We need the body of a robot joint, 12,000 a year. Datum: joint axis z crosses port axis x.

- Gear: 110 mm outside, enters past a 113 mm sliding ring at z −62.7 and seats at z −25. Twelve M4 screws on a 102 mm circle from 15° reach z −17.
- Shaft seal 32 × 4 from z −29; above it a 1 mm wave washer and a 37 × 7 bearing from z −23.5.
- Stator: 88 × 18, glued in from z −15.5.
- End shield: 104 mm across, lands at z 10. Six M3 on a 94 mm circle at ±45°, ±90° and ±135°.
- Cap: meets a 116 mm barrel on a plane through z 35 that rises 23° toward the port.
- Port: clamped seam at x 68.8. V lip 93 mm outside, 87 at the neck; 11 teeth at 30° pitch, 1.4 high, gap toward −z.

Wires run from port to cap end. The joint passes up to 204 Nm and gets splashed.

Three openings, one web between them and 12,000 pieces a year point to die casting in A380, with a slide for each opening. Cores have draft, and the seats are turned afterwards from 0.5 mm of stock.

A 4 mm web at z −25 carries gear, seal and bearing. The stator sits in a sleeve of its own with a wall of at least 3 mm, tied to the barrel by posts and ribs, which leaves the wires a way up outside it. Over the gear the barrel is 3 mm thick (58 less 55 mm radius). Beyond the web it starts at 4.2 mm and thins with the draft.

The M4 core holes end at z −13.7, past the web's top at −21, so bosses up to −11, or the taller posts, stand behind them and keep them blind. The port blends into the barrel with a 4.5 mm radius. Ribbed pockets round the clamping lip keep the metal there thin.

CAD program (build123d, mm):

```python
"""Large housing."""

import math
from types import SimpleNamespace
from build123d import *

UPPER_OFFSET = 137.8
RATIO = 101
EFFICIENCY = 0.8
TRACK = 0.05
LEAD, STOCK, CORE_DRAFT = 0.5, 0.5, 2  # lead-in chamfer, machining stock, draft of cores
PITCH = {2: 0.4, 3: 0.5, 4: 0.7, 6: 1, 8: 1.25}
CLEAR = {2: 2.2, 3: 3.4, 4: 4.5, 6: 6.6, 8: 8.5}
LARGE = SimpleNamespace(
    name="Large", r=58, out=69, band=11, blend=4.5, mouth=55,
    rim=35, rim_slope=23, crown=67, crown_slope=7, crown_edge=9, skirt=59.5, skirt_lean=4.5, skirt_tip=2, bead=60.5,
    gear=25, screw=4, screws=12, gear_r=55, gear_circle=51, ring_r=42.5, ring_circle=38.5, pitch_r=32, race_r=44,
    gear_z=-59, race_z=-47, brim=3, web_z=-25, web=4, gear_screw=30, ring_screw=25,
    bearing="6805", shaft=12.5, step=11, snap_groove=12, bearing_r=18.5, bearing_w=7, inner_ring=14.4, preload=60, seal_r=16, nose_seal_r=14, seal_w=4,
    tube=8.5, tube_wall=1.5, guide="6703", guide_r=11.5, stator=44, air_gap=30.5, magnet_seat=15, hub=16, stack_z=-15.5, stack=18, end_turns=4.5,
    motor_nm=1.6, nm_per_amp=0.135, gear_nm=140, peak_nm=150, clutch_n=240, lead_in=1,
    sleeve_z=10, post_circle=47, post_angles=(45, 135, -135, -45), shield_angle=90, brake_angle=90, brake_circle=36, encoder=22.25, reader=18.4,
    board=52, way=34, way_width=14, lead_angle=180, lead_notch=8, bridge_angle=-90, bridge=39, motor_socket=28, plug_way=13, grip=3.6,
    bay=20, bay_angles=(90, 180, -90, 0), cap_posts=(16, 8, 8, 16), socket=(35, 12), bus_socket=(41, 21.5))
SMALL = SimpleNamespace(
    name="Small", r=38.5, out=50, band=7, blend=6, mouth=36.3,
    rim=29, rim_slope=18, crown=59, crown_slope=0, crown_edge=10, skirt=39, skirt_lean=3, skirt_tip=0, bead=40,
    gear=14, screw=3, screws=8, gear_r=35, gear_circle=32, ring_r=25, ring_circle=22, pitch_r=18, race_r=26,
    gear_z=-42, race_z=-33, brim=2, web_z=-18.5, web=3, gear_screw=20, ring_screw=20,
    bearing="6803", shaft=8.5, step=7.5, snap_groove=8.1, bearing_r=13, bearing_w=5, inner_ring=9.95, preload=30, seal_r=11.5, nose_seal_r=10.5, seal_w=3,
    tube=6, tube_wall=1, guide="6701", guide_r=9, stator=25, air_gap=15, magnet_seat=10, hub=9, stack_z=-9, stack=8, end_turns=4,
    motor_nm=0.3, nm_per_amp=0.09, gear_nm=14, peak_nm=28, clutch_n=60, lead_in=0.6,
    sleeve_z=6, post_circle=30, post_angles=(67.5, 180, -67.5), shield_angle=112.5, brake_angle=124, brake_circle=22, encoder=15, reader=11.2,
    board=34, way=18, way_width=10, lead_angle=-90, lead_notch=5, bridge_angle=-135, bridge=24.5, motor_socket=18.2, plug_way=10.5, grip=1.8,
    bay=14, bay_angles=(124, -135, 0), cap_posts=(8, 8, 8), socket=(22, 11), bus_socket=(21.5, 18.2))
LARGE_PORT = UPPER_OFFSET - LARGE.out
SLEEVE_WALL = 3
RIB = 2.5
SHIELD = 6
WAVE_SPRING = 1
RETAINER_NIP = 0.04
SNAP_RING = 1.2
STROKE = 2.5
STAR = 2
DISC = 1.5
FLAT = 0.75
CLUTCH_WASHER = 1
SPRING_FITTED = 4.5
BOARD_POST = 16
PLATE_POST = 10
PCB = 1.6
ENCODER = 2
ENCODER_HUB = 6.5
READ_GAP = 1.3
GUIDE_WIDTH = 4
GROMMET_LIP = 1.2
SLIDE_RING = 0.8
for s in (LARGE, SMALL):
    s.rated_nm = math.floor(min(s.motor_nm * RATIO * EFFICIENCY, s.gear_nm))
    s.amps = round(s.rated_nm / (RATIO * EFFICIENCY * s.nm_per_amp))
    s.face_z = -s.out + s.band / 2 + SLIDE_RING
    s.floor_z = s.web_z + s.web
    s.boss_z = s.race_z + s.gear_screw + 6
    s.washer_z = s.web_z + 0.5
    s.front_z = s.washer_z + WAVE_SPRING
    s.seal_z = s.web_z - s.seal_w
    s.hub_z = s.stack_z + (s.stack - s.hub) / 2
    s.pilot_z = s.gear_z + s.brim
    s.nose_z = s.pilot_z - s.seal_w
    s.cam_z = s.pilot_z + 1
    s.ring_seat_z = s.gear_z - 5.5
    s.deck_z = s.sleeve_z + SHIELD
    s.snap_z = s.deck_z + RETAINER_NIP
    s.rear_z = s.snap_z - s.bearing_w
    s.star_z = s.deck_z + SPRING_FITTED + STROKE
    s.board_z = s.deck_z + BOARD_POST
    s.clutch_z = s.snap_z + SNAP_RING + CLUTCH_WASHER
    s.disc_zs, s.snap_zs = (s.star_z - DISC, s.star_z + STAR), (s.snap_z, s.star_z + STAR + DISC)
    s.shaft_top = s.board_z - READ_GAP
    s.motor_ring_z = s.shaft_top - ENCODER
    s.output_ring_z = s.board_z + PCB + READ_GAP
    s.guide_z = s.output_ring_z + ENCODER_HUB + 0.7
    s.tube_top = s.guide_z + GUIDE_WIDTH
    s.grommet_z = s.tube_top + GROMMET_LIP + 0.8
    s.plate_z = s.board_z + PCB + PLATE_POST
    s.tail, s.tube_seat, s.port_grommet = s.shaft - 1, s.tube + 0.5, s.board - 5
    s.flat, s.flat_z = s.shaft - TRACK - FLAT, s.disc_zs[0] - 0.5
    s.retainer_circle, s.retainer_angles = s.bearing_r + 4, [s.brake_angle + a for a in (60, 180, 300)]
    s.shield_angles = (s.shield_angle, -s.shield_angle)
    s.screw_angles = [(k + 0.5) * 360 / s.screws for k in range(s.screws)]
FLANK, LAND, TEETH, TOOTH, CAVITY = 30, 2, 12, 1.4, 1.8  # clamped seam; one tooth is left out to clock it
COLLAR_R, COLLAR_BORE, COLLAR_END, PLUG_END = 36, 33, 6, 4  # screwed seam
SEAM_SCREW_R = 35.8
SEAM_SINK = 6.72
SEAM_ANGLES = [0, 45, 90, 135, 185, 225, 270, 315]  # one odd screw clocks it
LARGE.recess_z, SMALL.recess_z = -LARGE.out + 2.2, -SMALL.out + 1


def tan(angle):
    return math.tan(math.radians(angle))


def cos(angle):
    return math.cos(math.radians(angle))


def sin(angle):
    return math.sin(math.radians(angle))


DOWN, ALONG_X = Rot(180, 0, 0), Rot(0, 90, 0)


def circle_of(r, angles, z=0, down=False):
    """Places on a bolt circle, looking up or down."""
    return [Rot(0, 0, a) * Pos(r, 0, z) * (DOWN if down else Pos()) for a in angles]


def radial(r, angles, z=0):
    """Places round a barrel, looking outward."""
    return [Rot(0, 0, a) * Pos(r, 0, z) * ALONG_X for a in angles]


def outline(points, plane=Plane.XY):
    """A closed sketch. A corner (u, v, "C", size) is chamfered, (u, v, "R", size) rounded."""
    with BuildSketch(plane) as sketch:
        with BuildLine():
            Polyline([p[:2] for p in points], close=True)
        make_face()
        for u, v, kind, size in (p for p in points if len(p) == 4):
            corner = sketch.vertices().sort_by_distance((u, v, 0))[0]
            chamfer(corner, size) if kind == "C" else fillet(corner, size)
    return sketch.sketch


def section(points):
    """The half section (r, z) of a round piece."""
    return outline(points, Plane.XZ)


def ring(inner, outer, z0, z1, edge=0):
    corner = ("C", edge) if edge else ()
    return [(inner, z0, *corner), (outer, z0, *corner), (outer, z1, *corner), (inner, z1, *corner)]


def to_axis(wall, r=0):
    """Closes a wall (r, z) to a section: on the axis, or at radius r."""
    return [(r, wall[0][1]), *wall, (r, wall[-1][1])]


def moved(points, z, way=1):
    return [(p[0], z + way * p[1], *p[2:]) for p in points]


UP = (Align.CENTER, Align.CENTER, Align.MIN)
SUNK = (Align.CENTER, Align.CENTER, Align.MAX)


def holes(places, d, depth):
    """Flat-bottomed holes under the places."""
    with Locations(*places):
        Cylinder(d / 2, depth, align=SUNK, mode=Mode.SUBTRACT)


def tapped(places, d, depth, pitch=None):
    """Blind threads; the core hole goes three pitches further."""
    pitch = pitch or PITCH[d]
    holes(places, d, depth)
    holes(places, d - pitch, depth + 3 * pitch)


def slope_plane(z, angle):
    return Plane((0, 0, z), x_dir=(cos(angle), 0, sin(angle)), z_dir=(-sin(angle), 0, cos(angle)))


def clamp_sizes(r):
    """Radii of a clamped seam under a band of radius r."""
    return SimpleNamespace(outer=r - 2.2, screw=r - 7.4, lip=r - 11.5, neck=r - 14.5, bore=r - 18)


BIG = clamp_sizes(LARGE.r)
SHOULDER = LARGE.band / 2
TOOTH_ANGLES = [k * 360 / TEETH for k in range(1, TEETH)]
TOOTH_FOOT = CAVITY / tan(FLANK)


def lip(c, proud=0):
    """The clamping lip from its bore to its shoulder; z runs from the seam into the piece."""
    return [(c.bore, -proud), (c.lip, -proud), (c.lip, LAND), (c.neck, LAND + (c.lip - c.neck) * tan(FLANK)), (c.neck, SHOULDER)]


def teeth(c, seam, cavities=False):
    """Face teeth that stand on a seam toward its +z, or the cavities that take them."""
    tip = TOOTH_FOOT - TOOTH / tan(FLANK)
    top = [(0, CAVITY)] if cavities else [(tip, TOOTH), (-tip, TOOTH)]
    with BuildPart() as row:
        for angle in TOOTH_ANGLES:
            start = Plane(Rot(0, 0, angle) * Plane.YZ.offset(c.bore - 2).location)
            extrude(outline([(-TOOTH_FOOT, 0), (TOOTH_FOOT, 0), *top], start), c.lip - c.bore + 3, dir=start.z_dir)
        if not cavities:
            revolve(section(ring(c.bore, c.lip, -1, CAVITY)), Axis.Z, mode=Mode.INTERSECT)
    return seam * row.part


def collar_holes(seam):
    """Countersunk holes of a screwed seam; the countersink runs out in the shoulder behind the band."""
    over = COLLAR_R + 1 - SEAM_SCREW_R
    with Locations(*[seam * p for p in radial(SEAM_SCREW_R, SEAM_ANGLES)]):
        Cylinder(CLEAR[3] / 2, 4, align=SUNK, mode=Mode.SUBTRACT)
        with Locations((0, 0, over)):
            Cone(1, SEAM_SINK / 2 + over, SEAM_SINK / 2 + over - 1, align=SUNK, mode=Mode.SUBTRACT)


RING_SEAT = LARGE.mouth + 1.3


def port_seam(port):
    """The seam at a side port; its z points out of the port."""
    return Pos(port, 0, 0) * ALONG_X


def housing_skin(s, port, stock=0):
    """Barrel and port, blended, up to the sloping rim."""
    with BuildPart() as part:
        with Locations(Pos(0, 0, s.face_z - stock) * Rot(0, 0, 180)):
            Cylinder(s.r, 3 * s.r, align=UP)
        with Locations(ALONG_X):
            Cylinder(s.r - 0.5, port - s.band / 2 + stock, align=UP)
        fillet(part.edges().filter_by(GeomType.BSPLINE), s.blend)
        split(bisect_by=slope_plane(s.rim, s.rim_slope), keep=Keep.BOTTOM)
    return part.part


def motor_room(s):
    """What the die's core leaves from the cap end: motor sleeve, bearing hub, screw bosses, posts and ribs."""
    top, sleeve_top, hub_top = s.crown + 5, s.sleeve_z + STOCK, s.front_z + s.bearing_w
    lean, hub_lean = (sleeve_top - s.floor_z) * tan(CORE_DRAFT), (hub_top - s.floor_z) * tan(3 * CORE_DRAFT)
    sleeve, hub = s.stator + SLEEVE_WALL, s.bearing_r + SLEEVE_WALL
    with BuildPart() as part:
        revolve(Rot(0, 0, 180) * section([
            (0, s.seal_z + STOCK), (s.seal_r - 0.8, s.seal_z + STOCK), (s.seal_r - 0.4, s.washer_z + STOCK),
            (s.bearing_r - 0.9, s.washer_z + STOCK), (s.bearing_r - 0.4, hub_top), (hub, hub_top), (hub + hub_lean, s.floor_z, "R", 1),
            (s.stator - 0.3 - lean, s.floor_z, "R", 1), (s.stator - 0.3, sleeve_top), (sleeve, sleeve_top), (sleeve + lean, s.floor_z, "R", 1),
            (s.r - 4.2, s.floor_z, "R", 1), (s.r - 2.3, top), (0, top)]), Axis.Z)
        posts = s.post_angles + s.shield_angles
        bosses = [a for a in s.screw_angles if a not in posts and a - 360 not in posts]
        ribs = [a for a in bosses if 90 < a < 270]
        for angles, width, height, taper in ((bosses, s.screw + 2.5, s.boss_z, CORE_DRAFT), (posts, 5.5, sleeve_top, 1.2), (ribs, RIB - 0.7, s.sleeve_z - 2, CORE_DRAFT)):
            with BuildSketch(Plane.XY.offset(height)):
                with Locations(*circle_of((s.stator + s.r) / 2, angles)):
                    Rectangle(s.r - s.stator - 4, width)
            extrude(amount=s.web_z - height, taper=-taper, mode=Mode.SUBTRACT)
    return part.part


def port_room(s, port):
    """What the die's core leaves from the port: the wire way and, round a clamping lip, ribbed pockets."""
    end, start = port + 10, s.r / 2
    bore = (BIG.bore if s is LARGE else COLLAR_BORE) - 0.2
    with BuildPart() as way:
        with Locations(Pos(start, 0, 0) * ALONG_X):
            Cone(bore - (end - start) * tan(1.5), bore, end - start, align=UP)
        revolve(section([(0, -s.out), (s.r, -s.out), (s.r, s.boss_z + 0.5), (s.r - 5, s.boss_z + 1), (s.r - 5, s.crown), (0, s.crown)]), Axis.Z, mode=Mode.SUBTRACT)
    if s is SMALL:
        return way.part
    with BuildPart() as pockets:
        lean = (end - 15) * tan(CORE_DRAFT)
        revolve(outline([(end, BIG.lip + 0.2), (end, s.r - 2.8), (15, s.r - 2.8 - lean), (15, BIG.lip + 0.2 + lean)]), Axis.X)
        with BuildSketch(Plane.YZ.offset(end)):
            with PolarLocations(s.r - 7, 8, 22.5):
                Rectangle(12, RIB - 1.5)
        extrude(amount=14 - end, taper=-CORE_DRAFT, mode=Mode.SUBTRACT)
        Cylinder(s.r, 3 * s.r, rotation=(0, 0, 180), mode=Mode.SUBTRACT)
    return way.part + pockets.part


def gear_hub(s):
    """The gear's side of the web as cast: it lies a little behind the turned shoulder."""
    return [(s.race_r + 0.5, s.web_z + STOCK), (s.seal_r + 4.5, s.web_z + STOCK), (s.seal_r + 3, s.seal_z - 1.5), (s.shaft + 1.3, s.seal_z - 1.5), (s.shaft + 1, s.seal_z + STOCK)]


def gear_seat(s):
    mouth = [(s.gear_r + LEAD, s.face_z - STOCK), (s.gear_r, s.face_z)] if s is LARGE else [
        (s.mouth + LEAD, s.face_z), (s.mouth, s.face_z + LEAD), (s.mouth, s.gear_z + 1), (s.gear_r, s.gear_z + 1, "C", LEAD)]
    return [*mouth, (s.gear_r, s.web_z), (s.race_r + 1, s.web_z)]


def hub_seats(s):
    """Lip seal, wave washer and the front bearing, which floats on it."""
    top = s.front_z + s.bearing_w
    return [(s.bearing_r + 2 * LEAD, top + LEAD), (s.bearing_r, top - LEAD), (s.bearing_r, s.washer_z), (s.seal_r, s.washer_z, "C", 0.3), (s.seal_r, s.seal_z), (s.shaft, s.seal_z)]


def stator_seat(s):
    """End shield and stator."""
    return [(s.board + 0.5, s.sleeve_z + 2), (s.board + 0.5, s.sleeve_z), (s.stator, s.sleeve_z, "C", LEAD), (s.stator, s.stack_z), (s.stator - 2, s.stack_z)]


def port_profile(s):
    """The turned end of a port; z runs from the seam out of the port."""
    back = -s.band / 2
    if s is LARGE:
        return [*moved(lip(BIG, TOOTH), 0, -1), (s.r - 0.5, back), (s.r - 0.5, back - 1), (BIG.bore, back - 1)]
    return [(COLLAR_BORE, COLLAR_END, "C", LEAD), (COLLAR_R, COLLAR_END, "C", LEAD), (COLLAR_R, back), (s.r - 0.5, back),
            (s.r - 0.5, -PLUG_END - 1), (COLLAR_BORE, -PLUG_END - 1)]


def gear_thread(s):
    return s.race_z + s.gear_screw - s.web_z + 1.2


s = LARGE
port = LARGE_PORT

seam = port_seam(port)
across = Plane(seam * Plane.XZ.location)
with BuildPart() as part:
    add(housing_skin(s, port))
    if s is LARGE:
        revolve(outline([*moved(lip(BIG), 0, -1), (BIG.bore, -SHOULDER)], across), Axis.X)
        add(teeth(BIG, seam))
        revolve(section(ring(s.gear_r - 1, RING_SEAT, s.face_z - STOCK, s.face_z)), Axis.Z)
    else:
        revolve(outline([*port_profile(s)[:3], (COLLAR_BORE, -s.band / 2)], across), Axis.X)
    add(motor_room(s), mode=Mode.SUBTRACT)
    add(port_room(s, port), mode=Mode.SUBTRACT)
    bore, depth = port_profile(s)[-1]
    holes([seam], 2 * bore, -depth)
    for wall in (gear_seat(s) + gear_hub(s), hub_seats(s), stator_seat(s)):
        revolve(section(to_axis(wall)), Axis.Z, mode=Mode.SUBTRACT)
    tapped(circle_of(s.gear_circle, s.screw_angles, s.web_z, down=True), s.screw, gear_thread(s))
    tapped(circle_of(s.post_circle, s.post_angles + s.shield_angles, s.sleeve_z), 3, 7)
    if s is SMALL:
        collar_holes(seam)

result = part.part
```
